This rail is the lower outer member of a facade washer's welded frame. Positions are along the rail from its middle.

- It joins two end beams, 30 mm high, whose inner faces are at ±1,020 mm.
- Six uprights, each 30 mm square, stand on it at ±160, ±435 and ±885 mm.
- Three M6 screws hold clips to it: one vertical at -238 mm for the supply cable, and two horizontal at -276 mm (hose) and -326 mm (water pipe). Each takes a nut on the far side.
- Two wheel arms are clamped under it at -630 and +830 mm. The clamps are 32 mm wide inside.
- Parked, it carries about 1 kN spread along its length, supported at its ends.
- It works outdoors, wet with detergent.
- 20 are needed a year.

The rail is a 2,040 mm beam with many things joined to it, so I use square mild steel tube: flat faces for the uprights and clips, and easy welding. It is sawn to length, drilled, and coated after the frame is welded.

The 1 kN gives 1,000 × 2,040 / 8 = 255 N m in the middle. The weakest place is the vertical hole at -238 mm, which cuts the top and bottom walls. There 241 N m acts on about 1,480 mm³, or 163 MPa against a yield of 235. A 25 x 25 x 2 tube would reach about 265 MPa at the same hole, so 30 x 30 x 2 it is.

The three holes are 6.6 mm and pass through both walls, so nuts on the far side hold the clips. They are lock nuts, since the bare tube lets the screws be drawn up to only 3 N m. The ends are cut square and butt against the beams.

CAD program (build123d, mm):

```python
"""Base rail."""

from build123d import *

OUT = (1, 0, 0)
FALLING = (Align.CENTER, Align.CENTER, Align.MAX)
TUBE = 30
TUBE_WALL = 2
HALF_TUBE = TUBE / 2
CLEAR = {4: 4.5, 5: 5.5, 6: 6.6, 8: 9, 10: 11, 12: 13.5}  # ISO 273, medium
VENT = 4  # for a tube that welding shuts; this rail needs none, as its screw holes let the gas out
END_Y = 1035
RAIL_END = END_Y - HALF_TUBE
PIPE_D = 22
CLIPS = {22: (21, 9, 299), 20: (20, 8, 298), 12: (16, 6, 288), 10: (15, 5, 284)}  # P-clips: screw offset, straight rubber, wrap
RISER_Y = -305
SUPPLY_HOSE = (20, 13, 19)
SUPPLY_D, HOSE_D, SUPPLY_CLIP_Y, HOSE_CLIP_Y = 12, SUPPLY_HOSE[0], -222, -256


def tube_section(w, h, wall=TUBE_WALL):
    with BuildSketch(Plane.YZ) as section:
        RectangleRounded(w, h, 2 * wall)
        RectangleRounded(w - 2 * wall, h - 2 * wall, wall, mode=Mode.SUBTRACT)
    return section.sketch


def square_tube(start, end, size=TUBE, vent=None):
    """Square tube along x; the vent goes through its -z wall."""
    with BuildPart() as tube:
        extrude(Pos(start, 0, 0) * tube_section(size, size), amount=end - start, dir=OUT)
        if vent is not None:
            with Locations((vent, 0, 0)):
                Cylinder(VENT / 2, size, align=FALLING, mode=Mode.SUBTRACT)
    return tube.part


with BuildPart() as rail:
    add(square_tube(-RAIL_END, RAIL_END))
    with Locations((SUPPLY_CLIP_Y - CLIPS[SUPPLY_D][0], 0, 0)):
        Hole(CLEAR[6] / 2)
    with Locations(*[Location((y, 0, 0), (90, 0, 0)) for y in (RISER_Y - CLIPS[PIPE_D][0], HOSE_CLIP_Y - CLIPS[HOSE_D][0])]):
        Hole(CLEAR[6] / 2)

result = rail.part
```
